Four rollers guide a machine table along two tracks. Two of them need an adjustment that presses them against their track and takes out the play; this part holds such a roller's stud in the table plate.

- Plate: 25.4 mm thick, with a 30 mm hole right through. Its nearest edge is 43.5 mm from the hole's centre.
- Stud: 20 mm in diameter, coming from below and ending 5 mm above the plate.
- Adjustment: 0.5 mm either way, made from above with the clamp loose and the roller in place.
- A 57 mm cap above and a 40 mm spacer below clamp part and plate together with 20 kN, through a screw in the stud's end.
- Roller load: up to 0.5 kN.
- Needed: 24 a year.

Turning the bush moves the stud, because its 20 mm bore lies 0.5 mm off the axis of the sleeve. A quarter turn either way from the middle gives the full 0.5 mm. The sleeve's thinnest wall is still about 4.5 mm.

The sleeve is 29.96 mm across, a slip fit in the plate. It is 24.4 mm long and ends 1 mm short of the plate's underside, so the spacer bears on the plate and the clamp locks the setting. The flange is 9.5 mm thick and rises 4.5 mm above the stud's end, which lets the screw pull tight. It is 76 mm across and stays inside the plate's edge.

A 5 mm hole, 12 mm deep, in the flange's rim takes a tommy bar for the adjustment, and leaves 2 mm of flange under it. The bush is turned solid from aluminium bar; the bore is then drilled and reamed off centre on the mill.

The part in CadQuery (millimetres):

```python
"""Eccentric bush."""

import math
import cadquery as cq

LIGHT = 9.5
INCH = 25.4
LEAD = 0.5  # lead-in of seats and shaft ends
PLAY = 0.04  # running and slip fits, on the diameter
POINT = 140  # angle of a drill's point
ECCENTRIC, TOMMY_HOLE = 0.5, (5, 12)  # the bush turns to set its roller against the track
FLANGE_D = 76
SLEEVE_D = 30
STUD_D = 20


def roller_bush(offset):
    low = 1 - INCH
    return (
        cq.Workplane("XY")
        .circle(FLANGE_D / 2)
        .extrude(LIGHT)
        .faces(">Z")
        .edges()
        .chamfer(LEAD)
        .copyWorkplane(cq.Workplane("XY"))
        .circle((SLEEVE_D - PLAY) / 2)
        .extrude(low)
        .copyWorkplane(cq.Workplane("XY", origin=(-offset, 0, LIGHT)))
        .hole(STUD_D)
        .faces("<Z")
        .edges()
        .chamfer(LEAD)
    )


d, depth = TOMMY_HOLE
r = d / 2
tip = r / math.tan(math.radians(POINT / 2))
tommy_hole = (
    cq.Workplane("YZ", origin=(0, -FLANGE_D / 2, (LIGHT - LEAD) / 2))
    .polyline([(0, 0), (0, r), (depth, r), (depth + tip, 0)])
    .close()
    .revolve(360, (0, 0, 0), (1, 0, 0))
)

result = roller_bush(ECCENTRIC).cut(tommy_hole)
```
